This is the top member of a small framed cabinet front, 196 mm high and 18 mm thick. Six go into each cabinet, 3,000 a year.

Datum: middle of the top edge.
- Uprights of the frame: inner edges at x = ±128.5, each with a central groove 6.2 mm wide and 10 mm deep.
- Panel: 6 mm thick, 276 mm wide, at mid-thickness. Its top edge is 35.5 mm down and its upper corners are rounded to 44.5 mm.
- Behind the front, a drawer box or a tray is held by 3.5 mm screws at x = ±80, 24 mm down. The screws reach 14 mm in at most.
- A pull of 100 N on the front passes partly through these screws.
- The member shows; wet hands touch it.

The panel's round corners call for a member that curves down at both ends. In solid ash, grain lengthwise, the visible edge lies 45 mm down and turns into the uprights with 35 mm radii. A curve run out completely would end in a feather edge that breaks, so I stop it where 2 mm of wood is left, which makes the member 68.3 mm high.

A groove 6.2 mm wide and 10 mm deep follows the curve and takes the panel. Stub tenons 6 mm thick, 9.5 mm long and 40 mm high fit the uprights' grooves, so one groove serves both panel and joint. The two pilot holes are 15 mm deep, leaving 3 mm to the front face, and pass through solid wood about 10 mm above the groove. The piece is sawn, shaped and grooved on the router. A 1 mm chamfer eases the visible edge.

The model, in FreeCAD:

```python
"""Drawer arch. A front's top rail; origin in its top edge."""

import FreeCAD as App
import Part
from FreeCAD import Vector
from math import sqrt

T = 18  # case plywood, rails and frames
THIN = 6  # back, panels and drawer bottoms
FIT = 0.2  # room for glue
SLOT = THIN + FIT
SMALL = 3.5  # wood screws
PILOT, PILOT_DEPTH = {SMALL: 2.5}, 15
GAP, FRONT_W, FRONT_H = 3, 367, 196
ROW = FRONT_H + GAP
DOOR_H = 3 * ROW - GAP
STILE, RAIL, BREAK = 55, 45, 1  # BREAK: eased edge round the panel
SMALL_R = 35
HORN = 2  # land where an arch runs out on its stile
GROOVE, TENON, TENON_H, TENON_R = 10, 9.5, 40, 5.5
OPENING = FRONT_W - 2 * STILE
ARCH_SCREWS, ARCH_DROP = (-80, 80), 24  # screws of a drawer box or a tray in the top rail


def hang(width, thickness, height, top=0):
    """A box hanging down from a height, centred in x and y."""
    return Part.makeBox(
        width, thickness, height, Vector(-width / 2, -thickness / 2, top - height)
    )


def hang_rounded(width, thickness, height, top, radius):
    """A hanging box with its four edges along y rounded."""
    box = hang(width, thickness, height, top)
    return box.makeFillet(radius, [e for e in box.Edges if abs(e.CenterOfMass.y) < 0.01])


def arch_height(r):
    return RAIL + r - sqrt(r ** 2 - (r - HORN) ** 2)


r = SMALL_R

# rail with its tenons
rail = hang(OPENING, T, arch_height(r)).fuse(hang(OPENING + 2 * TENON, T, TENON_H))
rail = rail.removeSplitter()
corners = App.BoundBox(
    -OPENING / 2 - 1, -T, -TENON_H - 1, OPENING / 2 + 1, T, -TENON_H + 1
)
rail = rail.makeFillet(TENON_R, [e for e in rail.Edges if corners.isInside(e.CenterOfMass)])

# arch, with its edges eased on both faces
rail = rail.cut(hang_rounded(OPENING, 2 * T, DOOR_H, -RAIL, r)).removeSplitter()
arch = App.BoundBox(
    HORN - OPENING / 2, -T, -arch_height(r), OPENING / 2 - HORN, T, BREAK - RAIL
)
rail = rail.makeChamfer(BREAK, [
    e for e in rail.Edges
    if arch.isInside(e.CenterOfMass) and abs(e.CenterOfMass.y) > T / 4
])

# tenon cheeks
for x in (-(FRONT_W - STILE) / 2, (FRONT_W - STILE) / 2):
    for y in (-(T + THIN) / 2, (T + THIN) / 2):
        rail = rail.cut(Part.makeBox(
            STILE, T, FRONT_H, Vector(x - STILE / 2, y - T / 2, -FRONT_H / 2)
        ))
rail = rail.removeSplitter()

# panel groove
rail = rail.cut(
    hang_rounded(OPENING + 2 * GROOVE, SLOT, DOOR_H, GROOVE - RAIL, r + GROOVE)
)

# pilot holes, from the back
for x in ARCH_SCREWS:
    rail = rail.cut(Part.makeCylinder(
        PILOT[SMALL] / 2, PILOT_DEPTH, Vector(x, T / 2, -ARCH_DROP), Vector(0, -1, 0)
    ))

result = rail.removeSplitter()
Part.show(result)
```
